A robot's outer shell of 1.5 mm aluminium stands on the edges of a flat floor, and along each side a part must join the two so that the shell can be lifted off for service. The shell's flat inner face is 4.5 mm outside the floor's edge; in the floor, 30.5 mm from that face, are three M5 threads 190 mm apart, and the space beside the face is free for 45 mm inward and 450 mm along. Somebody leaning on the shell presses one side down with 250 N, the place is damp, and 200 parts are needed a year.

This is a corner joint with a constant section, so it is a length of extruded angle, 40 × 15 × 2 mm in 6063-T6, sawn to 420 mm and drilled. The 15 mm leg is welded to the shell; the 40 mm foot lies on the floor and reaches past the screws.

The lean acts only 4.5 mm outside the floor's edge. That is 250 × 4.5 = 1.1 N m along 420 mm of 2 mm foot, about 4 MPa, so the section needs no ribs.

A rolled and welded shell won't match three threads exactly. The holes are 6.6 mm for M5 screws, which gives 0.8 mm of play all round, under washers.

They stand 20, 210 and 400 mm from one end. That is the same from either end, so one piece fits both sides.

The part in CadQuery (millimetres):

```python
"""Shell bracket."""

import cadquery as cq

CLEAR = {3: 3.4, 4: 4.5, 5: 5.5, 6: 6.6, 8: 9}
SHELL_T = 1.5
HALF = 274
BRACKET_W, BRACKET_H, BRACKET_T, BRACKET_Y, BRACKET_X, BRACKET_SCREWS = 40, 15, 2, (-110, 310), 242, (-90, 100, 290)


def angle_section(width, rise, wall):
    return cq.Workplane("XY").polyline(
        [(0, 0), (width, 0), (width, wall), (wall, wall), (wall, rise), (0, rise)]
    ).close()


SHELL_BRACKET_HOLES = [(HALF - SHELL_T - BRACKET_X, y - BRACKET_Y[0]) for y in BRACKET_SCREWS]


def make_shell_bracket():
    return (
        angle_section(BRACKET_W, BRACKET_H, BRACKET_T)
        .extrude(BRACKET_Y[1] - BRACKET_Y[0])
        .copyWorkplane(cq.Workplane("XZ"))
        .pushPoints(SHELL_BRACKET_HOLES)
        .hole(CLEAR[6], BRACKET_T)
    )


result = make_shell_bracket()
```
